The landing gear of a spraying drone is built of 22 mm tubes; its four legs each join two level ones. Each of these eight joints closes round the tubes from two halves. This is one of them; its mirrored partner is designed with it.

Datum: where the two tube axes cross; both lie in the plane of the split.

- One tube runs straight through.
- The other leans 16° from square to it and ends 17 mm from the crossing. That end must find a firm stop, since it sets the gear's shape.
- At the skids the through tube's axis is 16 mm over the ground; the joint must not touch flat ground.
- Landing at 0.5 m/s on the skids' tips bends the branch with 65 N m. The halves must not be prised apart.
- No drilling of the tubes. It must open for repairs with a hand key.
- Mud, spray, washing. 1,600 a year.

Curved seats, bosses and a stop in one small piece, 1,600 times a year, suit die casting in A380. Faces along the draw have 3° of draft from the split.

Round the through tube the wall is 3.2 mm, so the outside radius is 14.2 mm and stays 1.8 mm off flat ground. The through seat is about 56 mm long; the branch reaches 44 mm from the crossing. A floor in the branch stops the tube's end.

The halves stand 0.8 mm apart, so their screws squeeze the tubes and need no holes in them. Two M4 threads sit in the crotch. Two more, one on each side of the branch, lie 10 mm from its mouth, where a bending leg tries hardest to open the joint. A 4 mm flange ties the bosses together.

I estimate that it keeps its grip at 65 N m and takes a set from about 110 N m. Both are still to be tested.

The part in CadQuery (millimetres):

```python
"""Tee body."""

import math
import cadquery as cq

GEAR_D = 22
LEG_RAKE = 16
TEE_WALL, TEE_RUN, TEE_BRANCH, TEE_GAP, TEE_SHORT, TEE_DRAFT = 3.2, 56, 44, 0.8, 17, 3
TEE_BOSS_D, TEE_BOSS_H, TEE_WEB, TEE_SCREW_OFF = 9, 7, 4, 17
TEE_MOUTH_SCREW = 34                          # along the branch: a second pair of screws holds its mouth shut round the tube


def sin(angle):
    return math.sin(math.radians(angle))


def cos(angle):
    return math.cos(math.radians(angle))


def tan(angle):
    return math.tan(math.radians(angle))


def beyond(origin, normal):
    """A block that fills the space on the normal's side of a plane."""
    return cq.Workplane(cq.Plane(origin, normal=normal)).rect(400, 400).extrude(200)


TEE_SCREWS = [*[((side + sin(LEG_RAKE)) * TEE_SCREW_OFF / cos(LEG_RAKE), TEE_SCREW_OFF) for side in (-1, 1)],
              *[(TEE_MOUTH_SCREW * sin(LEG_RAKE) + side * TEE_SCREW_OFF * cos(LEG_RAKE), TEE_MOUTH_SCREW * cos(LEG_RAKE) - side * TEE_SCREW_OFF * sin(LEG_RAKE)) for side in (-1, 1)]]
BRANCH_PLANE = cq.Plane((0, 0, 0), (cos(LEG_RAKE), -sin(LEG_RAKE), 0), (sin(LEG_RAKE), cos(LEG_RAKE), 0))


def tee_channels():
    """The room for both tubes in a tee."""
    branch = cq.Vector(sin(LEG_RAKE), cos(LEG_RAKE), 0)
    run = cq.Workplane("YZ").circle(GEAR_D / 2).extrude(TEE_RUN, both=True)
    return (
        cq.Workplane(BRANCH_PLANE)
        .circle(GEAR_D / 2)
        .extrude(2 * TEE_BRANCH)
        .intersect(beyond(branch * (TEE_SHORT - 0.7), branch - cq.Vector(0, 0, tan(TEE_DRAFT))))
        .union(run)
    )


def tee_solid():
    """The upper half of a split tee before its tube seats are taken out, drafted from the split."""
    outer = GEAR_D / 2 + TEE_WALL
    middle = TEE_SCREW_OFF * tan(LEG_RAKE)
    left, right, mouth_left, mouth_right = TEE_SCREWS
    half = (
        cq.Workplane("YZ", origin=(middle, 0, 0))
        .circle(outer)
        .extrude(TEE_RUN / 2 + 1, both=True)
        .union(cq.Workplane(BRANCH_PLANE).circle(outer - 0.2).extrude(TEE_BRANCH + 1))
        .intersect(beyond((0, 0, TEE_GAP / 2), (0, 0, 1)))
    )
    for at, way in (((middle + TEE_RUN / 2, 0), (1, 0)), ((middle - TEE_RUN / 2, 0), (-1, 0)),
                    ((TEE_BRANCH * sin(LEG_RAKE), TEE_BRANCH * cos(LEG_RAKE)), (sin(LEG_RAKE), cos(LEG_RAKE)))):
        half = half.cut(beyond((*at, 0), (*way, tan(TEE_DRAFT))))
    web = (
        cq.Workplane("XY", origin=(0, 0, TEE_GAP / 2))
        .polyline([(left[0], 0), (right[0], 0), right, mouth_right, mouth_left, left])
        .close()
        .offset2D(TEE_BOSS_D / 2, "arc")
        .extrude(TEE_WEB, taper=TEE_DRAFT)
    )
    bosses = (
        cq.Workplane("XY", origin=(0, 0, TEE_GAP / 2))
        .pushPoints(TEE_SCREWS)
        .circle(TEE_BOSS_D / 2 + 0.5)
        .extrude(TEE_BOSS_H, taper=TEE_DRAFT)
    )
    return half.union(web).union(bosses)


def tee_half(hole):
    screws = cq.Workplane("XY").pushPoints(TEE_SCREWS).circle(hole / 2).extrude(GEAR_D, both=True)
    return tee_solid().cut(tee_channels()).cut(screws)


result = tee_half(4).mirror("XY")
```
